The open underside of a spraying drone's nose needs a closing plate that stiffens it against twist and carries the pumps. Datum in mm: x aft from the aircraft's middle, y sideways.

- Nose outline: (−333, ±45), (−301, ±74), (−280, ±137), (−251, ±211), (−190, ±230), (−141, ±168), (−97, ±168).
- M4 threads in the nose: (−298, −280 and −262, ±57), (−256, ±150), (−154, ±82).
- M5: leg bolts (−106 and −150, ±158); hinge bolts (−182, ±190), (−238, ±169), (−169, ±154), (−225, ±134).
- Hinge pivots, 10 across, come through at (−193, ±215).
- Two 0.39 kg pumps hang by M4 screws at x = −246 and −178, y = −52, −12, 66, 106; a flow meter at (−124, 1 and −59).
- Hoses and leads pass at (−275, ±30) and (−122, ±104), in grommets for 16 mm holes.
- A hand must reach hose joints above (−197, ±30).
- Pesticide spray; 2,000 a year.

A flat sheet does all of this, so the plate is laser-cut from 5052-H32, 2 mm thick, and anodised. It needs no tool, and the many holes cost only cutting time.

The outline follows the nose 0.5 mm inside its edge, with 4 mm corners. Ten M4 screws and twelve M5 bolts tie it down. Three of the M4 screws on each side stand in a row near the middle at the front, so the plate works in shear there and closes the nose to a box.

Pumps and flow meter hang on rivet nuts in 6 mm holes, as 2 mm of sheet is too thin for a useful M4 thread. A hatch, 48 × 116 with 8 mm corners, lies under both hose joints, between the pumps' screw rows. The pumps' bodies, 52 wide, cover it from below, so a hand reaches the joints only before the pumps are hung or after their eight screws are out. The pivots pass 13 mm holes with 1.5 mm to spare all round.

The model, in CadQuery:

```python
"""Nose belly plate."""

from math import cos, radians, sin
import cadquery as cq

CLEAR = {3: 3.4, 4: 4.5, 5: 5.5, 6: 6.6}  # clearance holes
FRONT_ROTOR_X, SIDE_ROTOR_Y = -468, 888
FRONT_SWEEP = 20
SIDE_REACH = 726  # hinge to rotor
PIVOT_Y = 28
EAR_X = (-28, -66)
EAR_Y = 29.5
EAR_HOLES = [(x, s * EAR_Y) for x in EAR_X for s in (1, -1)]
BAY_X = 97
BODY_Y = 168
PLATE_T = 2
NOSE_SKIRT = [(-333, 45), (-301, 74), (-280, 137), (-251, 211), (-190, 230), (-141, BODY_Y), (-BAY_X, BODY_Y)]
TUNNEL_W = 85
KEEL_Y = TUNNEL_W / 2 + 2.6
KEEL_SCREWS = [(x, KEEL_Y + 12) for x in (-298, -280, -262)]  # with these the belly plate closes the nose to a box
NOSE_PLATE_SCREWS = KEEL_SCREWS + [(-256, 150), (-154, 82)]
RAIL_BOLT_Y = 158
RIVET_NUT_D = 6
PUMP_X, PUMP_Y, PUMP_EARS = -212, (-88, 30), [(x, y) for x in (-34, 34) for y in (36, 76)]  # both pumps lie the same way round, inlet aft
METER_AT = (-124, sum(PUMP_Y) / 2)
METER_EARS = [(0, 30), (0, -30)]
HATCH = (-236, -188, -58, 58)  # over the pumps, for a hand to reach both hose tees
HOSE_GROMMET = (-275, 30)
LEAD_GROMMET = (-122, 104)
LEG_X = 128
SOCKET_BOLT_X = 22
RAIL_BOLTS = [(LEG_X + s * SOCKET_BOLT_X, RAIL_BOLT_Y) for s in (-1, 1)]
UP = cq.Vector(0, 0, 1)


def both(points):
    """The places on the right, and their twins on the left."""
    return [(x, s * y) for x, y in points for s in (1, -1)]


def whole(half):
    """An outline from its right half."""
    return half + [(x, -y) for x, y in reversed(half) if y]


def inset(points, by):
    """The outline moved inward."""
    corners = list(zip(points[-1:] + points[:-1], points, points[1:] + points[:1]))
    sense = 1 if sum(b[0] * c[1] - c[0] * b[1] for _, b, c in corners) > 0 else -1
    moved = []
    for a, b, c in corners:
        m, n = (UP.cross(cq.Vector(*q) - cq.Vector(*p)).normalized() * sense for p, q in ((a, b), (b, c)))
        at = cq.Vector(*b) + (m + n) * (by / (1 + m.dot(n)))
        moved.append((at.x, at.y))
    return moved


def plan(side, points):
    """Points of a front arm's hinge, seen from above; y runs across the arm."""
    s, c = sin(radians(-FRONT_SWEEP)), cos(radians(-FRONT_SWEEP))
    hinge_x, hinge_y = FRONT_ROTOR_X - s * SIDE_REACH, SIDE_ROTOR_Y - c * SIDE_REACH
    return [(hinge_x + s * x + c * y, side * (hinge_y + c * x - s * y)) for x, y in points]


def nose_plate_holes():
    hung = [(PUMP_X + x, at + y) for at in PUMP_Y for x, y in PUMP_EARS] + [(METER_AT[0] + x, METER_AT[1] + y) for x, y in METER_EARS]
    return {CLEAR[5]: [(-x, y) for x, y in both(RAIL_BOLTS)] + plan(-1, EAR_HOLES) + plan(1, EAR_HOLES),
            CLEAR[4]: both(NOSE_PLATE_SCREWS),
            RIVET_NUT_D: hung, 16: both([HOSE_GROMMET, LEAD_GROMMET]),
            13: both(plan(1, [(0, PIVOT_Y)]))}  # the pivot bolts come out through these


def make_nose_plate():
    plate = cq.Workplane("XY").polyline(inset(whole(NOSE_SKIRT), 0.5)).close().extrude(PLATE_T).edges("|Z").fillet(4)
    x0, x1, y0, y1 = HATCH
    hatch = (
        cq.Workplane("XY")
        .center((x0 + x1) / 2, (y0 + y1) / 2)
        .rect(x1 - x0, y1 - y0)
        .extrude(PLATE_T)
        .edges("|Z")
        .fillet(8)
    )
    plate = plate.cut(hatch)
    for d, places in nose_plate_holes().items():
        plate = plate.cut(cq.Workplane("XY").pushPoints(places).circle(d / 2).extrude(PLATE_T))
    return plate


result = make_nose_plate()
```
